This is the pump's half of a flexible shaft coupling, which carries 1.2 N m at 1,400 r/min.

Distances are from the shoulder on the pump shaft.
1. The shaft is 12 mm in diameter and ends at 13.5 mm. A 4 × 4 × 10 key, centred at 7 mm, stands 1.5 mm out of it.
2. A rubber cross sits between the halves: legs 6.2 mm wide, 29 mm across, 10.6 mm thick.
3. The motor's half has its face at 25 mm, with two jaws in opposite quadrants that reach back to 15 mm.
4. The hub must not creep along the shaft, and is fitted with hand tools; 3,000 a year.

Bar stock suits a small round part, so the hub is turned from free-cutting steel. The jaws are then milled, the keyway broached, and the piece nickel plated.

It is 30 mm across, just over the rubber cross. The body is 14 mm long and butts on the shaft's shoulder. Two jaws, 10 mm long, fill the quadrants that the other half leaves free, and end 1 mm short of its face. Their flanks stand 3 mm off the centre planes, so the 6.2 mm legs are lightly squeezed and have no play.

Each driven leg carries 1.2 N m / (2 × 10 mm) = 60 N on about 85 mm², or 0.7 MPa, which is mild for rubber. The keyway lies between the jaws and doesn't cut into them. An M4 set screw over the middle of the key stops the hub from creeping.

CAD program (CadQuery, mm):

```python
"""Pump hub. The jaws stand on z = 0 and point to the motor; the shaft's shoulder is at z = -14."""

import cadquery as cq

LEAD = 0.5  # chamfer on the two outer rims
HUB_D = 30
JAW_L = 10
CUSHION_LEG = 6
PUMP_HUB_L = 14
PUMP_SHAFT = 12
KEY = {12: (4, 2.5, 1.8), 14: (5, 3, 2.3)}  # DIN 6885: width, depth in the shaft, depth in the hub
SET_SCREW_Z = -PUMP_HUB_L / 2
bore = PUMP_SHAFT

width, _, depth = KEY[bore]
jaw = HUB_D / 2
jaw_at = (CUSHION_LEG + jaw) / 2

gaps = (
    cq.Workplane("XY")
    .circle(HUB_D)
    .pushPoints([(jaw_at, jaw_at), (-jaw_at, -jaw_at)])
    .rect(jaw, jaw)
    .extrude(JAW_L)
)
shaft_hole = cq.Workplane("XY").circle(bore / 2).extrude(2 * PUMP_HUB_L, both=True)
keyway = cq.Workplane("XY").box(
    bore / 2 + depth, width, 4 * PUMP_HUB_L, centered=(False, True, True)
)
set_screw = cq.Workplane("YZ", origin=(0, 0, SET_SCREW_Z)).circle(2).extrude(HUB_D)

result = (
    cq.Workplane("XY", origin=(0, 0, -PUMP_HUB_L))
    .circle(HUB_D / 2)
    .extrude(PUMP_HUB_L + JAW_L)
    .edges("%CIRCLE")
    .chamfer(LEAD)
    .cut(gaps)
    .cut(shaft_hole)
    .cut(keyway)
    .cut(set_screw)
)
```
